Right-hand end wall of a shoe chest with a lift-up seat. Measure y forwards from its rear edge and z up from its foot, in mm.

- Chest floor at z 0, with screws coming up 24 at y 120 and 250.
- Lid underside at z 322. Ahead of y 197 the lid covers this wall, and a hand must get under it there.
- An upper side panel, 16 thick, stands on the rim from y 0 to 194. M6 bolts run 26 down from it at y 60 and 166; 6 mm dowels reach 12 down at y 28 and 134.
- Chest back, inside, centred at y 12: cam bolts at z 54 and 244, dowels 12 long at z 22 and 212.
- Front frame, its rear face at y 350: cam-bolt heads 24 behind that face at z 90 and 230, and a dowel 23 long at z 160. The cams are 15 across and 12.5 high.
- The front has a panel field from z 50 to 270, which the outer face should echo.
- Load: a 1000 N sitter, plus 20 kg from above.
- 6,000 a year.

A router can cut the outline, the panel field and the face bores of this wall from one board, and a boring machine drills its edges, so I use 16 mm MDF, 350 × 322 mm, painted white.

The hand gap is a notch in the top edge, 25 mm deep, running from y 220 to the front. Its rear end is a 25 mm radius.

The field is sunk 3 mm into the outer face, which saves gluing on a frame. It stays 56 mm from the front and rear edges. That border matters: the front cams are bored 12.7 mm deep from inside, and under the field only 0.3 mm of board would be left.

The M6 bolts pull upwards, so they get barrel nuts in 10 mm bores, 22 mm below the rim and above the field. A wood thread in the core of an MDF edge would hold less. Bolt and dowel holes for the chest back stop at 12.5 mm. Both faces are eased to 1.5 mm, since fingers use the notch.

CAD program (CadQuery, mm):

```python
"""Right end.

It lies on its inner face: y runs up from the foot, and z outwards. x runs forwards
from the rear edge until the last line mirrors the wall, which puts the front at x = -350.
"""

import cadquery as cq

T = 16                              # painted MDF
EASE = 1.5                          # radius on the edges that show
CORNER_R = 5                        # routed inside corners
CHEST_D = 366
SEAT_H = 414
PLINTH_H = 60
BACK_IN = 4                         # the backs stand in from the sides' rear edges
FLOOR_Z, RIM_Z = PLINTH_H + T, SEAT_H - T
WALL_H, END_D = RIM_Z - FLOOR_Z, CHEST_D - T
FRONT_RAIL = 50
FRONT_FIELD_H = 220
FRONT_FIELD_Z = FLOOR_Z + FRONT_RAIL + FRONT_FIELD_H / 2
NOTCH_H = 25
END_NOTCH_Y = 220
END_FIELD_IN, END_FIELD_DEEP = 56, 3
CAM_D = 15
CAM_SET = 24
BORE_DEEP = 12.7
BOLT_HOLE = 8
BOLT_PILOT = 5
NUT_D, NUT_H, NUT_SET, TIE_THREAD = 10, 13, 22, 26
PLAY = 0.2                          # the nut's bore is this much deeper than the nut
DOWEL_D, DOWEL_L, DOWEL_IN = 6, 35, 12
SHALLOW, DEEP = DOWEL_IN + 0.5, DOWEL_L - DOWEL_IN + 1      # holes for a dowel's two ends
PILOT = {3: 2.1, 3.5: 2.5, 4: 2.8}
BOARD_SCREW = (3.5, 40)
SYSTEM = 32                         # the boring machine's pitch, between a dowel and the bolt beside it
SIDE_TIE_YS = (-60, -166)
FRONT_CAM_ZS = (-70, 70)
BACK_CAM_ZS = (130, 320)
BASE_SCREW_YS = (-120, -250)

FRAME_X = BACK_IN + T / 2           # middle of the chest back, from the rear edge
FIELD_Y = FRONT_FIELD_Z - FLOOR_Z
FRONT_CAM_YS = [FIELD_Y + z for z in FRONT_CAM_ZS]
BACK_CAM_YS = [z - FLOOR_Z for z in BACK_CAM_ZS]
SIDE_TIE_XS = [-y for y in SIDE_TIE_YS]


def holes(plane, origin, points, d, depth):
    """Drills that run from the plane along its normal."""
    return cq.Workplane(plane, origin=origin).pushPoints(points).circle(d / 2).extrude(depth)


def inner_holes(points, d, depth):
    return holes("XY", (0, 0, 0), points, d, depth)


def rim_holes(xs, d, depth):
    return holes("XZ", (0, WALL_H, 0), [(x, T / 2) for x in xs], d, depth)


def front_holes(ys, d, depth):
    return holes("ZY", (END_D, 0, 0), [(T / 2, y) for y in ys], d, depth)


def base_holes(xs, d, depth):
    """Holes that start under the floor board."""
    return holes("ZX", (0, -T, 0), [(T / 2, x) for x in xs], d, depth)


def chest_end():
    notch = (
        cq.Workplane("XY")
        .center(END_D, WALL_H)
        .slot2D(2 * (END_D - END_NOTCH_Y), 2 * NOTCH_H)
        .extrude(T)
    )
    # sunk field, routed from the solid with round corners
    field = (
        cq.Workplane("XY", origin=(END_D / 2, FIELD_Y, T - END_FIELD_DEEP))
        .box(END_D - 2 * END_FIELD_IN, FRONT_FIELD_H, END_FIELD_DEEP, centered=(True, True, False))
        .edges("|Z")
        .fillet(CORNER_R)
    )
    return (
        cq.Workplane("XY")
        .box(END_D, WALL_H, T, centered=False)
        .cut(notch)
        .faces("<Z or >Z")
        .edges()
        .fillet(EASE)
        .cut(field)
        # cams and their bolts, at the front
        .cut(inner_holes([(END_D - CAM_SET, y) for y in FRONT_CAM_YS], CAM_D, BORE_DEEP))
        .cut(front_holes(FRONT_CAM_YS, BOLT_HOLE, CAM_SET - 4))
        # nuts and their bolts, at the rim
        .cut(inner_holes([(x, WALL_H - NUT_SET) for x in SIDE_TIE_XS], NUT_D, NUT_H + PLAY))
        .cut(rim_holes(SIDE_TIE_XS, BOLT_HOLE, TIE_THREAD + 2))
        # bolts of the back's cams
        .cut(inner_holes([(FRAME_X, y) for y in BACK_CAM_YS], BOLT_PILOT, SHALLOW))
        # dowels
        .cut(inner_holes([(FRAME_X, y - SYSTEM) for y in BACK_CAM_YS], DOWEL_D, SHALLOW))
        .cut(rim_holes([x - SYSTEM for x in SIDE_TIE_XS], DOWEL_D, SHALLOW))
        .cut(front_holes([FIELD_Y], DOWEL_D, DEEP))
        # screws up through the base
        .cut(base_holes([-y for y in BASE_SCREW_YS], PILOT[BOARD_SCREW[0]], BOARD_SCREW[1] + 0.5))
    )


result = chest_end().mirror("YZ")
```
